Each pole of a transfer switch has two arc chambers, one above the other, with steel plates that split and cool the arc. This part holds the plates of both. Datum: the front face of the copper contact bridge, at the pole's middle height.
- Eight plates per chamber, 1.2 mm thick and 11.8 mm wide. The first is centred 3.9 mm in front of the datum, the rest follow at 2.7 mm. They stand from 2.7 to 11.8 mm above or below the middle.
- The housing is 15 mm wide inside, and its entry from the front is 27 mm high. A cover closes it 36 mm in front of the datum.
- A steel strip on the bridge, 8 mm wide and 1 mm high, must stay uncovered.
- A pair of contact arms, 5.5 mm wide, swings in to about 10 mm from the middle.
- A guard, 1.3 mm thick, closes each chamber and needs locating front to back; its side notches reach from 26.5 to 30 mm in front.
- Arcs of 630 A; gas leaves at the front.
- 40,000 a year.

Hot plates and arc gas touch this part directly, so a thermoplastic could soften and let the plates go. I compression mould it in BMC, which does not melt.

It has an H section: two cheeks 24 mm high, joined by a 1.4 mm wall that parts the two sources' chambers. The mould opens up and down from the middle of that wall, so the grooves need no slides and the plates drop in from above and below.

The grooves are 1.5 mm wide at the mouth for 1.2 mm plates and hold 1.4 mm of each edge there, a little more further in. They end 2.7 mm from the middle, where the plates must stop. Behind them 1.2 mm of cheek remains at the mouth, where the draft leaves least.

The cheeks stand 8.8 mm apart. That clears the steel strip by 0.4 mm and the arms by 1.65 mm on each side. The wall ends 0.2 mm in front of the strip. Four lugs, 3.1 mm long and 1.3 mm high, fit the guards' notches.

The part in CadQuery (millimetres):

```python
"""Arc holder. Two grooved cheeks and the wall that parts the two chambers; lugs on the cheeks locate the guards.
The datum, the bridge's front face at the pole's middle height, lies at y = -74.5, z = 0; the front is toward -y, and z points up."""

import cadquery as cq

FRONT = -112.5
DRAFT = 0.5
WALL = 2
ROOT = 0.5
BAY = 15
BAR_THICK = 2
CONTACT_Y = -73.5
HOLDER_W, HOLDER_HALF, HOLDER_INSIDE, HOLDER_WALL, HOLDER_LUG = 12, BAY / 2 - 0.15, 4.4, 1.4, (-104.5, -101)
GROOVE_X, GROOVE_PLAY = 6.05, 0.15  # the plates' seats at their mouths
SPLITTER_Y = [-78.4 - 2.7 * k for k in range(8)]
SPLITTER = 1.2
SPLITTER_FROM = 2.7
RUNNER = 1
GUARD = 1.3
CHUTE_REAR = CONTACT_Y - BAR_THICK / 2
INSIDE = FRONT + WALL

front, groove = INSIDE + 0.1, SPLITTER / 2 + GROOVE_PLAY
rear = CHUTE_REAR - 0.2
cheek_x, cheek_thick = (HOLDER_INSIDE + HOLDER_HALF) / 2, HOLDER_HALF - HOLDER_INSIDE
wall_front, wall_rear = front + 0.1, rear - RUNNER
lug_y, lug_length = sum(HOLDER_LUG) / 2, HOLDER_LUG[1] - HOLDER_LUG[0]

cheeks = (
    cq.Workplane("XY")
    .pushPoints([(-cheek_x, (front + rear) / 2), (cheek_x, (front + rear) / 2)])
    .rect(cheek_thick, rear - front)
    .extrude(HOLDER_W, taper=DRAFT)
)

# half the thickness of the wall, up from the plane of symmetry
wall = (
    cq.Workplane("XY")
    .center(0, (wall_front + wall_rear) / 2)
    .rect(2 * GROOVE_X, wall_rear - wall_front)
    .extrude(HOLDER_WALL / 2)
)

grooves = (
    cq.Workplane("XY")
    .workplane(offset=HOLDER_W)
    .pushPoints([(0, y) for y in SPLITTER_Y])
    .rect(2 * GROOVE_X, 2 * groove)
    .extrude(SPLITTER_FROM - HOLDER_W, taper=DRAFT)
)

lug_outline = (
    cq.Sketch()
    .push([(-cheek_x, lug_y), (cheek_x, lug_y)])
    .rect(cheek_thick - 0.4, lug_length - 0.4)
    .reset()
    .vertices()
    .fillet(ROOT)
    .reset()
)
lugs = (
    cq.Workplane("XY")
    .workplane(offset=HOLDER_W)
    .placeSketch(lug_outline)
    .extrude(GUARD, taper=DRAFT)
)

# source I above, source II below
result = (
    cheeks.union(wall)
    .edges("|Y")
    .filter(lambda e: abs(e.Center().z - HOLDER_WALL / 2) < 0.01)
    .fillet(ROOT)
    .cut(grooves)
    .union(lugs)
    .mirror("XY", union=True)
)
```
